This left support of a tilting welding positioner (300 a year) carries one end of the cradle and cools the inverter, amid dust and spatter. In mm from the tilt axis, y rearward and z up, it stands on a runner at z −418 and takes a 44 bush; a flange bearing's M12 screws, 102 square; a hood's M5 screws at (±113, −50 and 30); a switch plate's at (−73, 14), (−88, −45), (79, −64); the control box's M6 screws at (−60, −143), (179, −123 and −295), (−16, −126), (101, −126 and −292), (39, −292); and the inverter's 68 × 142 cold plate at (152, −208), with M4 screws 56 × 130 apart. The bearing, centred 21 outside it, brings 3.8 kN of the work's weight (500 kg × 423/546), an end stop, met 13 inside the plate, 20 kN at radius 100, and the table's underside sweeps 159 from the axis, from 45° back to 90° forward.

One flat plate can be bearing support, box carrier and heat sink together, so the upright is laser cut from 12 mm S235 and tapped.

Its narrowest section below the bearing is 276 × 12 mm. The bearing acts 27 mm from mid-thickness: 3,800 × 27 / 6,624 = 15 MPa. The end stop's 2,000 N m acts in the plate's own plane, where the section modulus is 152,000 mm³: 13 MPa. Across the plate it asks more, as the stop bears 19 mm inside mid-thickness and the bearing holds against it 27 mm outside: at most 20,000 × 46 / 6,624 = 139 MPa. All three together make 167 MPa, under the steel's yield of 235.

The table shapes the upper edges. At the rear the corner is cut at 45 degrees, 119 mm from the axis, so the table tilted back passes 40 mm away; a square corner would reach 213 mm and be struck. The front edge, 123 mm ahead of the axis, clears the upright table by 36 mm. Lower down, the front is notched.

The bush's seat is bored after welding, in line with the opposite side, since welding would shift it. The inverter's seat, 76 × 150 mm, is milled 1 mm deep and left bare, because scale or paint would hold back its heat.

CAD program (build123d, mm):

```python
"""Left upright. x = 0 is its outer face, y = 0 the level table's axis and z = 0 the floor; the tilt axis lies at y = 16, z = 464."""

from build123d import *

PX = (1, 0, 0)
PY = (0, 1, 0)
SIDES = (-1, 1)
CUT = Mode.SUBTRACT
PLATE = 12


def rounded(us, vs, radius):
    """The corners of a rectangle, each with its radius."""
    return [(us[0], vs[0], radius), (us[1], vs[0], radius), (us[1], vs[1], radius), (us[0], vs[1], radius)]


FOOT_T = 6
CHANNEL_H = 40
BASE_TOP = FOOT_T + CHANNEL_H
UPRIGHT_FRONT, UPRIGHT_REAR, UPRIGHT_TOP = -107, 228, 553
UPRIGHT_OUTLINE = [(-152, BASE_TOP), (UPRIGHT_REAR, BASE_TOP), (UPRIGHT_REAR, 420), (95, UPRIGHT_TOP), (-65, UPRIGHT_TOP),
                   (UPRIGHT_FRONT, 511), (UPRIGHT_FRONT, 209), (-48, 150)]
TILT_Y, TILT_Z = 16, 464
UCF_PITCH = 102
UCF_HOLES = [(TILT_Y + a * UCF_PITCH / 2, TILT_Z + b * UCF_PITCH / 2) for a in SIDES for b in SIDES]
BUSH_D = 44  # ISO 3547 wrapped bushes in the uprights centre the trunnions, and so fix the gears' centres
BUSH_SEAT = BUSH_D + 0.01
SHROUD_SCREWS = [(TILT_Y + s * 113, z) for s in SIDES for z in (414, 494)]
PILLARS = [(-57, 478), (-72, 419), (95, 400)]
BOX_FRONT = -58
BOX_SCREWS = [(0, 338), (117, 338), (55, 172), (117, 172)]
HANGER_SCREWS = [(BOX_FRONT + 14, 321), (195, 341), (195, 169)]
INVERTER_AT = (168, 256)
INVERTER_W = 68
INVERTER_FOOT_H = 142
INVERTER_HOLES = [(a * 28, b * 65) for a in SIDES for b in SIDES]
INVERTER_SCREWS = [(INVERTER_AT[0] - u, INVERTER_AT[1] + v) for u, v in INVERTER_HOLES]
INVERTER_SUNK, INVERTER_MARGIN, INVERTER_SEAT_R, INVERTER_THREAD = 1, 4, 10, 7.5  # its cold plate lies on the upright with heat paste, in a window of the box's back
INVERTER_SEAT = rounded(*[[at + s * (size / 2 + INVERTER_MARGIN) for s in SIDES] for at, size in zip(INVERTER_AT, (INVERTER_W, INVERTER_FOOT_H))], INVERTER_SEAT_R)


def facing(at, way):
    """A place whose z axis points along way; its x axis is the product's x, or y where way lies along x."""
    return Location(Plane(origin=at, z_dir=way, x_dir=PY if abs(way[0]) > 0.999 else PX))


def bosses(places, way, d, length, mode=Mode.ADD):
    with Locations(*[facing(at, way) for at in places]):
        Cylinder(d / 2, length, align=(Align.CENTER, Align.CENTER, Align.MIN), mode=mode)


def holes(places, way, d, depth):
    bosses(places, way, d, depth, CUT)


def outline(plane, corners):
    """A sketch through corners (u, v) or (u, v, radius)."""
    points = [tuple(c[:2]) for c in corners]
    area = sum(a[0] * b[1] - a[1] * b[0] for a, b in zip(points, points[1:] + points[:1]))
    with BuildSketch(plane) as sketch:
        Polygon(*(points if area > 0 else points[::-1]), align=None)
        for u, v, radius in (c for c in corners if len(c) == 3):
            fillet(sketch.vertices().sort_by_distance((u, v, 0))[0], radius)
    return sketch.sketch


def upright(patterns):
    with BuildPart() as p:
        extrude(outline(Plane.YZ, UPRIGHT_OUTLINE), PLATE)
        for d, places in [(BUSH_SEAT, [(TILT_Y, TILT_Z)]), (12, UCF_HOLES), *patterns]:
            holes([(0, y, z) for y, z in places], PX, d, PLATE)
    return p.part


with BuildPart() as p:
    add(upright([(6, HANGER_SCREWS + BOX_SCREWS), (5, SHROUD_SCREWS + PILLARS)]))
    extrude(outline(Plane.YZ, INVERTER_SEAT), INVERTER_SUNK, mode=CUT)  # flat and bare: the upright is the inverter's heat sink
    holes([(INVERTER_SUNK, y, z) for y, z in INVERTER_SCREWS], PX, 4, INVERTER_THREAD)

result = p.part
```
